Design the shaft that joins two toothed-belt wheels, one above and one below a pair of 6000 bearings. Zero is the top face of the lower bearing. That bearing lies from −8 to 0, the upper one from 12 to 20, and the shaft keeps their inner rings apart.

The lower wheel occupies −36.7 to −10.8 and its belt pulls 280 N at −27.5. The upper wheel occupies 25 to 44.7 and its belt pulls 93 N at 30.5. Both wheels are bought, with a 10 mm bore and a keyway 3 mm wide, and two set screws 3.75 mm from the hub's end: one bears on the key, the other a quarter turn round on the bare shaft. The hubs' ends are at −10.8 and 44.7. Peak torque is 3.6 N m, reversing. There is free room from −38 to 48. The wheels must slide on by hand. 200 a year.

Bending is worst at the lower bearing: 280 N × 23.5 mm = 6.6 N m, or 67 MPa in a 10 mm shaft. C45 carries that without hardening, so the bought wheels' 10 mm bore can set the size under wheels and bearings alike.

It is turned from both ends in a collet, 80.5 mm long. A shoulder 13 mm across and 12 long spaces the inner rings. The journals are ground to 10.005 mm for a light press in the bearings. Beyond them the ends drop to 9.98, so bearings and wheels slide on easily.

The torque reverses, so each wheel gets a key, in a milled keyway 3 wide, 1.8 deep and 16 long. On the key's side 3.6 N m makes about 720 N. Each keyway starts 1.5 mm from its hub's end, so the set screw over the key lands on it and not on bare shaft. The other bears on the shaft's round.

CAD program (build123d, mm):

```python
"""Idler shaft."""

from build123d import *

Z_PLATE = 245
PLATE_H = 33
Z_TOP = Z_PLATE + PLATE_H
LEAD = 0.5  # lead-in chamfers
GT3, GT5 = dict(pitch=3, line=0.381, back=0.8), dict(pitch=5, line=0.572, back=1.3)  # the pitch line above the pulley's tips, and the back above that line
FIRST_BELT = dict(GT3, width=10, teeth=94, rear=80, front=18)  # set to 40 N a span; bears about 200 N; the peak torque pulls 93
SECOND_BELT = dict(GT5, width=15, teeth=88, rear=16, front=36)  # set to 120 N a span; bears about 420 N; the peak torque pulls 279
Z_UPPER_BELTS, Z_LOWER_BELT = 318.5, 260.5
PULLEY_FLANGE = 1.2
PULLEY_HUB = 7.5
TENSION_T = 4
IDLER_FLOOR = -2
BEARING_BORE = 10
BEARING_W = 8
IDLER_SPAN = 12
IDLER_SHOULDER = 13
IDLER_BELOW, IDLER_ABOVE = 36, 32.5  # the shaft's ends beyond its shoulder
IDLER_JOURNAL, IDLER_END = 10.005, 9.98  # k5 under the bearings, f7 under the pulleys
IDLER_KEY_W, IDLER_KEY_L, IDLER_KEY_SUNK, IDLER_KEY_AT = 3, 16, 1.8, 9.5  # DIN 6885 keys; their middle from the hub's end
ON_IDLER = dict(bore=BEARING_BORE, tip=BEARING_BORE / 2 - IDLER_KEY_SUNK + IDLER_KEY_W, keyed=True, hub=22, screw=4)
IDLER_PULLEY = dict(ON_IDLER, belt=FIRST_BELT, teeth=FIRST_BELT["rear"], flanged=False)
IDLER_PINION = dict(ON_IDLER, belt=SECOND_BELT, teeth=SECOND_BELT["rear"], flanged=True)


def turned(profile):
    """A solid about z from its half section, as (radius, z)."""
    with BuildPart(mode=Mode.PRIVATE) as part:
        with BuildSketch(Plane.XZ):
            with BuildLine():
                Polyline(*profile, close=True)
            make_face()
        revolve(axis=Axis.Z)
    return part.part


def cut(tool, places):
    with Locations(*places):
        add(tool, mode=Mode.SUBTRACT)


def idler_shaft_outside():
    end, journal, shoulder = IDLER_END / 2, IDLER_JOURNAL / 2, IDLER_SHOULDER / 2
    low, high = -IDLER_BELOW, IDLER_SPAN + IDLER_ABOVE
    return [(end - LEAD, low), (end, low + LEAD), (end, -BEARING_W), (journal, -BEARING_W), (journal, 0), (shoulder, 0), (shoulder, IDLER_SPAN), (journal, IDLER_SPAN),
            (journal, IDLER_SPAN + BEARING_W), (end, IDLER_SPAN + BEARING_W), (end, high - LEAD), (end - LEAD, high)]


Z_IDLER = Z_TOP + TENSION_T
Z_IDLER_SHAFT = Z_IDLER + IDLER_FLOOR + BEARING_W


def hub_end(pulley):
    """From a belt's middle to the end of its stock pulley's hub."""
    return (pulley["belt"]["width"] + 1) / 2 + PULLEY_FLANGE + PULLEY_HUB


Z_IDLER_HUBS = [Z_LOWER_BELT + hub_end(IDLER_PINION), Z_UPPER_BELTS + hub_end(IDLER_PULLEY)]
IDLER_KEYS = [Location((BEARING_BORE / 2 - IDLER_KEY_SUNK, 0, z - IDLER_KEY_AT - Z_IDLER_SHAFT), (0, 90, 0)) for z in Z_IDLER_HUBS]


def make_key(width, length):
    with BuildPart() as key:
        with BuildSketch():
            SlotOverall(length, width)
        extrude(amount=width)
    return key.part


with BuildPart() as shaft:
    add(turned([(0, -IDLER_BELOW), *idler_shaft_outside(), (0, IDLER_SPAN + IDLER_ABOVE)]))
    cut(make_key(IDLER_KEY_W, IDLER_KEY_L), IDLER_KEYS)

result = shaft.part
```
